- Clamps the outer rings of two angular-contact bearings that fix a ball screw in its housing.
- Distances run along the screw from the shoulder where the first bearing sits.
- Bearings: 28 mm outside diameter, 8 mm wide each, so the pair ends at 16 mm. The outer ring's flat face runs from 22.8 to 28 mm diameter.
- Housing: aluminium, with a 28 mm bore; its face is at 17 mm.
- A 17 mm diameter spacer turns with the screw and passes through the middle.
- A lock nut, 22.2 mm across its corners, holds the spacer and turns with it, from 26 to 34 mm.
- A fixed cover stands at 35 mm.
- Axial load: up to 1,200 N either way.
- One per machine, 20 a year; indoors, under covers.

The pair ends 1 mm below the housing face, so the cap needs a spigot that reaches in. It is 1.6 mm high and leaves 0.6 mm between cap and housing. That gap matters: the cap always lands on the rings first and clamps even a narrow pair.

The spigot is 27.9 mm in diameter to enter the bore. The 22 mm hole clears the turning spacer by 2.5 mm all round. Contact from 22.8 to 27.9 mm is 203 mm², so 1,200 N presses with 6 MPa.

Four M4 screws on a 32 mm square carry 300 N each, about 34 MPa in the thread. The plate is 44 mm square with its corners cut, and 8 mm thick in steel to resist bending across the gap. Its outer face is at 25.6 mm, 0.4 mm short of the turning lock nut, whose corners are wider than the hole, so the plate can't be made thicker. With screw heads it ends at 29.6 mm, short of the cover. It is milled from bar and blackened.

The part in build123d (millimetres):

```python
"""Slide bearing cap. z = 0 is the plate's underside, 17.6 mm from the screw's shoulder; z points away from the bearings."""

from dataclasses import dataclass
from build123d import *

CUT = Mode.SUBTRACT
BASE = (Align.CENTER, Align.CENTER, Align.MIN)
CLEARANCE = {2.9: 3.4, 3: 3.4, 4: 4.5, 5: 5.5, 6: 6.6, 8: 9}  # ISO 273 medium


@dataclass(frozen=True)
class ScrewDrive:
    d: float
    lead: float
    thread: float  # threaded length
    nut: tuple  # body, length, flange, across its flats, bolt circle, screw
    fixed: tuple  # bearing: bore, outside, width
    floating: tuple
    cap: tuple  # side, thickness, screw pitch
    stub: float  # diameter of the drive end
    coupling: tuple  # diameter, start, length, hub, clamping screw, its length
    motor_z: float
    motor: tuple  # side, length, flange, screw pitch, screw, pilot, shaft, shaft length


SLIDE = ScrewDrive(16, 10, 437, (28, 57, 48, 40, 38, 5), (12, 28, 8), (10, 26, 8), (44, 8, 32), 10,
                   (40, 49, 50, 17, 5, 16), 114, (86, 100, 9, 69.6, 6, 73, 14, 37))  # NEMA 34
CAP_SPIGOT = 1.6


def disc(d, z0, z1, mode=Mode.ADD):
    with Locations((0, 0, z0)):
        Cylinder(d / 2, z1 - z0, align=BASE, mode=mode)


def prism(plane, corners, start, end, mode=Mode.ADD):
    """An outline of corners (u, v), or (u, v, radius), extruded between two offsets of the plane."""
    with BuildSketch(plane.offset(start)) as outline:
        with BuildLine():
            Polyline(*[corner[:2] for corner in corners], close=True)
        make_face()
        for u, v, radius in (corner for corner in corners if len(corner) == 3):
            fillet(outline.vertices().sort_by_distance((u, v))[0], radius)
    extrude(outline.sketch, end - start, dir=plane.z_dir, mode=mode)


def mirrored(half):
    """A whole outline from its right half."""
    return [*half, *[(-u, *rest) for u, *rest in reversed(half)]]


def octagon(side, corner):
    a, b = side / 2, side / 2 - corner
    return mirrored([(b, -a), (a, -b), (a, b), (b, a)])


drive = SLIDE

side, thickness, pitch = drive.cap
with BuildPart() as cap:
    prism(Plane.XY, octagon(side, 3), 0, thickness)
    disc(drive.fixed[1] - 0.1, -CAP_SPIGOT, 0)  # bears on the outer rings
    disc(drive.fixed[1] - 6, -CAP_SPIGOT, thickness, CUT)
    with GridLocations(pitch, pitch, 2, 2):
        disc(CLEARANCE[4], 0, thickness, CUT)

result = cap.part
```
